Please design the piece between a driven axle and an aluminium wheel. Normally it passes on the torque, up to 275 N m in either direction. With the wheel's screws taken out, the wheel must turn freely while the axle stands still, so that a dead vehicle can be towed at walking pace.

Along the axle, from the axle's own middle:
- A sleeve ends at 50 mm, and the piece stops against it.
- The axle is 25 mm, with two opposite keys 8 mm wide and 40 mm long, centred at 72 mm.
- The wheel's web runs from 81 to 94.8 mm, with a 38 mm bore and three M8 clearance holes on a 76 mm circle. Its screws go in from outside.
- A 42 mm end disc is drawn up at 95 mm by the axle's end screw.

The wheel is hollow to 150 mm diameter inside the web. Sixteen a year.

Keys would press hard on an aluminium wheel, so the hub is C45 steel. At 275 N m the two keys share 275 / 0.0125 = 22 kN. Each bears over about 3 × 32 mm, which is 115 MPa; a single key would double that.

A 94 mm flange, 8 mm thick, backs the web and has three M8 threads. Tightened to 25 N m, each screw clamps about 15.6 kN. With friction of 0.17 at a 38 mm radius, the three carry some 300 N m without loading the screws sideways.

Outside the flange, a spigot of 37.96 mm centres the wheel. It is 14 mm long and the web 13.8 mm. The end disc therefore clamps the hub and leaves the wheel 0.2 mm of play. With the screws out, the wheel turns on the greased spigot.

Spigot, flange and bore are turned in one chucking, so the wheel runs true. The 44 mm neck leaves 6 mm of wall over the keyways, the spigot 3 mm.

The part in CadQuery (millimetres):

```python
"""Hub. Takes the two keys in steel. The rim is bolted to its flange; with those screws out, it runs on the greased spigot, for towing."""

import cadquery as cq

LEAD_IN = 0.5
RUN_PLAY = 0.04
ARMS = (90, 210, 330)
AXLE_D = 25
KEY = (8, 7)
KEY_SEAT = (4, 3.3)
HUB_FROM = 50
HUB_TO = 95
SPOKE_T = 14
HUB_D = 38
HUB_NECK = 44
HUB_FLANGE = (94, 8)
WHEEL_SCREW_AT = 38
WEB_AT = HUB_TO - SPOKE_T

flange, thick = HUB_FLANGE
foot = cq.Workplane("XY", origin=(0, 0, HUB_FROM))
web = cq.Workplane("XY", origin=(0, 0, WEB_AT))

# A pilot along Z with a lead-in at its tip.
spigot = (
    web.circle((HUB_D - RUN_PLAY) / 2)
    .extrude(HUB_TO - WEB_AT)
    .faces(">Z")
    .edges()
    .chamfer(LEAD_IN)
)

# A bore along Z with a lead-in at its mouth.
bore = (
    cq.Workplane("XZ")
    .polyline([
        (0, HUB_FROM),
        (AXLE_D / 2 + LEAD_IN, HUB_FROM),
        (AXLE_D / 2, HUB_FROM + LEAD_IN),
        (AXLE_D / 2, HUB_TO),
        (0, HUB_TO),
    ])
    .close()
    .revolve(360, (0, 0), (0, 1))
)
keyway = foot.rect(AXLE_D + 2 * KEY_SEAT[1], KEY[0]).extrude(HUB_TO - HUB_FROM)

screw_holes = (
    web.polarArray(WHEEL_SCREW_AT, ARMS[0], 360, len(ARMS))
    .circle(8 / 2)  # M8
    .extrude(-thick)
)

result = (
    foot.circle(HUB_NECK / 2)
    .extrude(WEB_AT - HUB_FROM)
    .union(web.circle(flange / 2).extrude(-thick))
    .union(spigot)
    .cut(screw_holes)
    .cut(bore)
    .cut(keyway)
)
```
